A laser cutter's focusing lens sits at the bottom of a sliding tube. Your part guides that tube under the cutting head. We build 40 heads a year.

Datum is the underside of the head plate, on the beam's axis. The plate is aluminium, 6 mm thick, with an M20 x 1 thread right through. The beam comes down the axis and needs a clear 14 mm.

The sliding tube is 20.92 mm in diameter. Its top moves between 6 and 28 mm below the datum as the user sets the focus. An M3 thumb screw must lock it, 56 mm below the datum, where the tube has a flat 25 mm long.

The gantry's beam passes 20 mm from the axis. The tube with lens and nozzle weighs about 0.1 kg and must not rock when the head reverses. Smoke rises round the part.

The tube must slide without rocking, so the bore is 21 mm, just 0.08 mm over the tube. The barrel is 62 mm long below the plate. Even at the lowest setting, 34 mm of tube remains inside.

The bore is 58 mm deep and stops 4 mm under the plate. The tube's top therefore keeps 2 mm of air at its highest position. Above that, a 14 mm hole passes the beam through an M20 x 1 neck. A relief groove at the neck's root lets the shoulder seat squarely on the plate, and that sets the barrel upright.

The outside is 26 mm, leaving a 2.5 mm wall. That holds only five turns of M3 thread, few for one that is used often, so the bottom 12 mm widens to a 30 mm collar. There the M3 thread has 4.5 mm of metal, and the collar stays 5 mm clear of the gantry's beam sideways.

All of it is round, so it is turned from 6061-T6 bar from both ends, cross-tapped and anodised.

The model, in OpenSCAD:

```openscad
// Barrel. Its lower end lies at z = 0, and the datum, the head plate's underside, at z = 62.

$fn = 96;

CELL = 20;
HALF = CELL / 2;
BEAM_Z = 268;
BEAM_TOP = BEAM_Z + HALF;
BLOCK_H = 16;
HEAD_Z = BEAM_TOP + BLOCK_H;
HEAD_T = 6;
BEAM_BORE = 14;
BARREL_D = 26;
BARREL_Z0 = 232;
BARREL_COLLAR_D = 30;
BARREL_COLLAR_H = 12;
BARREL_BORE = 21;
BARREL_DEEP = 58;
BARREL_THREAD = 20;  // M20 x 1
RELIEF_W = 2;
RELIEF_DEEP = 0.75;
THUMB_Z = BARREL_Z0 + BARREL_COLLAR_H / 2;
THUMB_D = 3;
THUMB_DEEP = 6;
eps = 0.1;

// Revolves an outline of [diameter, z] about z.
module turned(points) {
    rotate_extrude()
        polygon([for (p = points) [p[0] / 2, p[1]]]);
}

BARREL_L = HEAD_Z - BARREL_Z0;

// The groove in which a fine thread ends, from z upward.
RELIEF = [
    [BARREL_THREAD, BARREL_L + RELIEF_W],
    [BARREL_THREAD - 2 * RELIEF_DEEP, BARREL_L + RELIEF_W],
    [BARREL_THREAD - 2 * RELIEF_DEEP, BARREL_L]
];

BARREL_OUTSIDE = concat(
    [
        [BARREL_THREAD - 1.2, BARREL_L + HEAD_T - 0.2],
        [BARREL_THREAD, BARREL_L + HEAD_T - 0.8]
    ],
    RELIEF,
    [
        [BARREL_D - 0.6, BARREL_L],
        [BARREL_D, BARREL_L - 0.3],
        [BARREL_D, BARREL_COLLAR_H + 2],
        [BARREL_COLLAR_D, BARREL_COLLAR_H],
        [BARREL_COLLAR_D, 0.5],
        [BARREL_COLLAR_D - 1, 0]
    ]
);
BARREL_INSIDE = [
    [BARREL_BORE + 1, 0],
    [BARREL_BORE, 0.5],
    [BARREL_BORE, BARREL_DEEP],
    [BEAM_BORE, BARREL_DEEP],
    [BEAM_BORE, BARREL_L + HEAD_T - 0.2]
];

difference() {
    turned(concat(BARREL_OUTSIDE, BARREL_INSIDE));

    // a thread is plain, at its major diameter
    translate([BARREL_COLLAR_D / 2 + eps, 0, THUMB_Z - BARREL_Z0])
        rotate([0, -90, 0])
            cylinder(d = THUMB_D, h = THUMB_DEEP + eps);
}
```
